Wanted: the cover for the right side of a tote robot's pedestal, which a technician can change when a trolley has dented it. A separate frame carries the deck. Datum: the pedestal's centre, on its base plate; x right, y rear, mm.

- The outer face lies at x 200, between corner faces that end at y ±189.5.
- Strips of the front and rear panels lie behind it at both ends, outer side at x 198.5, from y ±173.5 outward. They are cut away at top and bottom.
- Base plate: M4 threads at (180, ±120), reached with a driver from above.
- Lid: underside 349 up, with an M4 screw from above at (180, 0).
- Electrics inside begin at x 167.
- Hands grip its edges during service, and the shop's deburring drum can't take a piece this long.
- 150 a year.

The neighbours close both ends, so this panel needs bends only at top and bottom. It is a shallow channel, 376 mm long and 349 mm high, in 1.2 mm DC01. The inner face lies at x 198.8, which leaves the strips behind it 0.3 mm.

The 30 mm flanges reach in to x 170, 3 mm short of the electrics. They stiffen the long edges and give the screws a seat 20 mm in from the face. The lower holes are 5.2 mm, to absorb the bend's tolerance. Holes of 10 mm in the upper flange let the driver through to them. A pressed-in nut in the middle of that flange holds the lid.

Cut edges are brushed to 0.3 mm on both faces while the blank is flat. After bending, a brush no longer reaches the inside of the flanges well. Laser and press brake need no tool made for this piece.

The model, in build123d:

```python
"""Right panel."""

from functools import cache
from build123d import *

UP = (0, 0, 1)
RIGHT = (1, 0, 0)
REAR = (0, 1, 0)
FRONT = (0, -1, 0)
UNDER = (Align.CENTER, Align.CENTER, Align.MAX)
SIDES = (1, -1)
QUARTERS = [(1, -1), (-1, -1), (1, 1), (-1, 1)]
TOP_Z, TOP_T = 306, 10
TOP_TOP = TOP_Z + TOP_T
LOOSE = 5.2  # for an M4 screw whose place depends on a bend or a weld
CLINCH = {3: (4.2, 6.3, 1.5), 4: (5.4, 7.9, 2), 6: (8.7, 11, 4)}  # shank, body, height
SHEET_EDGE = 0.3
SCREW_RIM = 40  # a hole with a shorter rim than this takes a screw, pin or clinch nut, and stays square
PANEL_HOLE = 22.3
PED_Y = 268
PED_CHAMFER = 80
PANEL_T = 1.2
LID_Z = 665
PANEL_H, PANEL_FLANGE, PANEL_SCREW = LID_Z - TOP_TOP, 30, 20
SIDE_SCREW_Y = 120
DOOR_WINDOW = (280, 190)
DOOR_Z = 446
DOOR_SCREWS = [(sx * 149, sy * 80) for sx, sy in QUARTERS]
TIE_Z = 625
STOP_Z = TIE_Z


def at(x, y, z, way=UP, x_dir=None):
    """A place whose z points the given way."""
    return Location(Plane((x, y, z), x_dir=x_dir or (REAR if abs(way[0]) > 0.9 else RIGHT), z_dir=way))


def outline(points, plane=Plane.XY):
    """A closed outline through (x, y) or (x, y, corner radius)."""
    with BuildSketch(plane) as sketch:
        Polygon(*[p[:2] for p in points], align=None)
        for x, y, *radius in points:
            if radius:
                fillet(sketch.vertices().sort_by_distance((x, y, 0))[0], radius[0])
    return sketch.sketch


def folded(points, t, plane=Plane.XY):
    """The section of a bent sheet that lies to the left of the line through the points. A third number is an inside radius other than t."""
    spots = [Vector(p[0], p[1]) for p in points]
    ways = [(b - a).normalized() for a, b in zip(spots, spots[1:])]
    near, far = [], []
    for point, spot, before, after in zip(points, spots, [ways[0], *ways], [*ways, ways[-1]]):
        across = Vector(-before.Y - after.Y, before.X + after.X) * (t / (1 + before.dot(after)))
        turn, r = before.cross(after).Z, point[2] if len(point) > 2 else t
        radii = ([r + t], [r]) if turn > 1e-6 else ([r], [r + t]) if turn < -1e-6 else ([], [])
        near.append((spot.X, spot.Y, *radii[0]))
        far.append(((spot + across).X, (spot + across).Y, *radii[1]))
    return outline(near + far[::-1], plane)


def bore(places, d, depth):
    """Holes that go down from each place."""
    with Locations(*places):
        Cylinder(d / 2, depth, align=UNDER, mode=Mode.SUBTRACT)


def break_sheet_edges(part, size):
    """Breaks the cut edges on both faces, other than those of screw holes; at size 0 the sheet stays as cut."""
    if size:
        beside = {}
        for face in part.faces():
            for edge in face.edges():
                beside.setdefault(edge, []).append(face)
        skin, cut = list(part.faces().filter_by(GeomType.PLANE).sort_by(SortBy.AREA)[-2:]), []
        for face in skin:
            for edge in face.edges():
                other, middle = next(f for f in beside[edge] if f != face), edge @ 0.5
                if face.normal_at(middle).dot(other.normal_at(middle)) > 0.99:
                    skin += [other] * (other not in skin)
                elif not edge.is_closed or edge.length > SCREW_RIM:
                    cut.append(edge)
        chamfer(cut, size)


def panel_flanges(half):
    """The section of a panel with its top and bottom flange; its outer face lies at y = 0, its inside toward +y."""
    section = folded([(PANEL_FLANGE, PANEL_H), (0, PANEL_H), (0, 0), (PANEL_FLANGE, 0)], PANEL_T, Plane.YZ)
    extrude(section, amount=half, both=True)


def panel_holes(screw):
    bore([(s * screw, PANEL_SCREW, PANEL_T) for s in SIDES], LOOSE, PANEL_T)
    bore([(s * screw, PANEL_SCREW, PANEL_H) for s in SIDES], 10, PANEL_T)  # for the driver
    bore([(0, PANEL_SCREW, PANEL_H)], CLINCH[4][0], PANEL_T)


@cache
def make_side_panel(left, edge=SHEET_EDGE):
    with BuildPart() as part:
        panel_flanges(PED_Y - PED_CHAMFER)
        panel_holes(SIDE_SCREW_Y)
        if left:
            bore([at(0, 0, STOP_Z - TOP_TOP, FRONT)], PANEL_HOLE, PANEL_T)
            with BuildSketch(Plane(at(0, 0, DOOR_Z - TOP_TOP, REAR))):
                RectangleRounded(*DOOR_WINDOW, 12)
                with Locations(*DOOR_SCREWS):
                    Circle(CLINCH[4][0] / 2)
            extrude(amount=PANEL_T, mode=Mode.SUBTRACT)
        break_sheet_edges(part, edge)
    return part.part


result = make_side_panel(False)
```
